Electric lines cross a tool changer through facing pairs of insulating blocks, two pairs per changer: 4,000 a year, ideally all alike. Datum: the changer's axis, and the metal seat as z 0. The metal starts at x 14.1 inside, and curves round each end about 3.3 mm from the screw's centre; the plate's rim has a 22.5 mm radius. Two M2 countersunk screws hold the block at (17.4, ±8.7). Facing seats are 5.5 mm apart, and the blocks must not touch. Behind the seat there is 3.7 mm of depth, in a gap 13.8 mm wide from x 14.3. Four contacts, 2.3 mm across, sit on a 3.2 mm square about (18.4, 0), bonded against a shoulder 3.3 mm below the front. Their 1 mm tails reach 2.6 mm further back, where wires are soldered and potted. A 2 mm cable leaves toward +y or −y, depending on the place, or on the wrist half straight back. Each line carries 3 A at 50 V; expect 5 to 60 °C.

With 4,000 alike, a mould is justified. Glass-filled PBT of grade V0 insulates, keeps its size and does not feed a flame.

The front part is 2.6 mm thick, so two facing blocks leave 0.3 mm of the 5.5 mm free. Its ends are round about the screws, and its outer side follows the rim.

A tail 12.6 mm wide reaches 3.5 mm back into the gap. It is hollowed into a cup 2 mm deep with walls of about 0.9 mm, which holds the solder joints and the potting. The cup has a cable exit at each end, so one block serves left and right. Both exits reach down to the cup's floor, so tape must close them, round the cable where there is one, until the epoxy has set.

The contacts drop from the front into 2.4 mm holes, which leave room for epoxy, and rest on a shoulder round a 1.3 mm hole for the tail.

Two hollows, 4.6 by 1.4 mm, even out the thick places beside the contacts. Outer walls, cup and hollows have 1° of draft.

The model, in CadQuery:

```python
"""Contact block. Its seat is z = 0; x and y are measured from the changer's axis."""

import math

import cadquery as cq

EDGE = 0.2
CORNER_R = 0.35
BLOCK_T, BLOCK_END_R, BLOCK_EDGE, DRAFT = 2.6, 2.9, 0.3, 1
BLOCK_SCREW_X, BLOCK_SCREW_Y = 17.4, 8.7
BLOCK_X = BLOCK_SCREW_X - BLOCK_END_R
BLOCK_SCREWS = [(BLOCK_SCREW_X, BLOCK_SCREW_Y), (BLOCK_SCREW_X, -BLOCK_SCREW_Y)]
BLOCK_RIM = math.hypot(BLOCK_SCREW_X, BLOCK_SCREW_Y) + BLOCK_END_R
TAIL_W, TAIL_H, TAIL_R = 12.6, 3.5, 2
SHROUD_WALL, SHROUD_DEPTH = 0.9, 2  # the cable is soldered to the contacts' tails in this cup, and potted with epoxy
CORE_X, CORE_Y, CORE_L, CORE_W, CORE_SKIN = 18.2, 4.5, 4.6, 1.4, 1.2  # hollows that even out the walls
CONTACT_X, CONTACT_PITCH = 18.4, 3.2
CONTACTS = [(CONTACT_X + i * CONTACT_PITCH / 2, j * CONTACT_PITCH / 2) for i in (-1, 1) for j in (-1, 1)]
CONTACT_HOLE = 2.4
CONTACT_SEAT = 3.3
CONTACT_NECK = 1.3
M2_CLEAR, M2_SINK, M2_SINK_RIM = 2.4, 4.2, 0.25
CABLE_WAY = [(17, -2.9), (14.1, -7.6)]  # these points lead out of the block's cup
CABLE_WAY_W = 2.5


def level(z):
    return cq.Workplane("XY", origin=(0, 0, z))


def block_outline():
    """A straight inner side, round ends about the screws, and an outer side that follows the rim."""
    scale = BLOCK_RIM / math.hypot(BLOCK_SCREW_X, BLOCK_SCREW_Y)
    outer_x, outer_y = BLOCK_SCREW_X * scale, BLOCK_SCREW_Y * scale
    return (
        level(0)
        .moveTo(outer_x, -outer_y)
        .threePointArc((BLOCK_RIM, 0), (outer_x, outer_y))
        .threePointArc((BLOCK_SCREW_X, BLOCK_SCREW_Y + BLOCK_END_R), (BLOCK_X, BLOCK_SCREW_Y))
        .lineTo(BLOCK_X, -BLOCK_SCREW_Y)
        .threePointArc((BLOCK_SCREW_X, -BLOCK_SCREW_Y - BLOCK_END_R), (outer_x, -outer_y))
        .close()
    )


def tail_outline(z, inset=0):
    """The tail's outline, moved inwards by the inset: round corners inside, sharp ones at the rim."""
    x, y = BLOCK_X + inset, TAIL_W / 2 - inset
    r, rim = TAIL_R - inset, BLOCK_RIM - inset
    rim_x = math.sqrt(rim**2 - y**2)
    return (
        level(z)
        .moveTo(x + r, y)
        .lineTo(rim_x, y)
        .threePointArc((rim, 0), (rim_x, -y))
        .lineTo(x + r, -y)
        .tangentArcPoint((x, r - y), relative=False)
        .lineTo(x, y - r)
        .tangentArcPoint((x + r, y), relative=False)
        .close()
    )


block = block_outline().extrude(BLOCK_T, taper=DRAFT).faces(">Z").edges().chamfer(BLOCK_EDGE)
tail = tail_outline(0).extrude(-TAIL_H, taper=DRAFT)
shroud = tail_outline(-TAIL_H, SHROUD_WALL).extrude(SHROUD_DEPTH, taper=DRAFT)
cores = (
    level(SHROUD_DEPTH - TAIL_H)
    .pushPoints([(CORE_X, CORE_Y), (CORE_X, -CORE_Y)])
    .slot2D(CORE_L, CORE_W)
    .extrude(BLOCK_T + TAIL_H - SHROUD_DEPTH - CORE_SKIN, taper=DRAFT)
    .faces(">Z")
    .edges()
    .fillet(CORNER_R)
)
block = block.union(tail).cut(shroud).cut(cores)

# A cable exit at each end of the cup, so that one block serves left and right
(ax, ay), (bx, by) = CABLE_WAY
for side in (1, -1):
    cable_way = (
        level(-TAIL_H)
        .pushPoints([((ax + bx) / 2, side * (ay + by) / 2)])
        .slot2D(
            math.hypot(bx - ax, by - ay) + CABLE_WAY_W,
            CABLE_WAY_W,
            side * math.degrees(math.atan((by - ay) / (bx - ax))),
        )
        .extrude(SHROUD_DEPTH, taper=DRAFT)
    )
    block = block.cut(cable_way)

# Contact holes with chamfered mouths
block = (
    block.copyWorkplane(level(BLOCK_T))
    .pushPoints(CONTACTS)
    .cskHole(CONTACT_HOLE, CONTACT_HOLE + EDGE, 90, depth=CONTACT_SEAT)
    .copyWorkplane(level(BLOCK_T))
    .pushPoints(CONTACTS)
    .hole(CONTACT_NECK)
)

# Screw holes, their heads sunk below the face
block = (
    block.copyWorkplane(level(BLOCK_T))
    .pushPoints(BLOCK_SCREWS)
    .circle(M2_SINK / 2)
    .cutBlind(-M2_SINK_RIM)
    .copyWorkplane(level(BLOCK_T - M2_SINK_RIM))
    .pushPoints(BLOCK_SCREWS)
    .cskHole(M2_CLEAR, M2_SINK, 90)
)

result = block
```
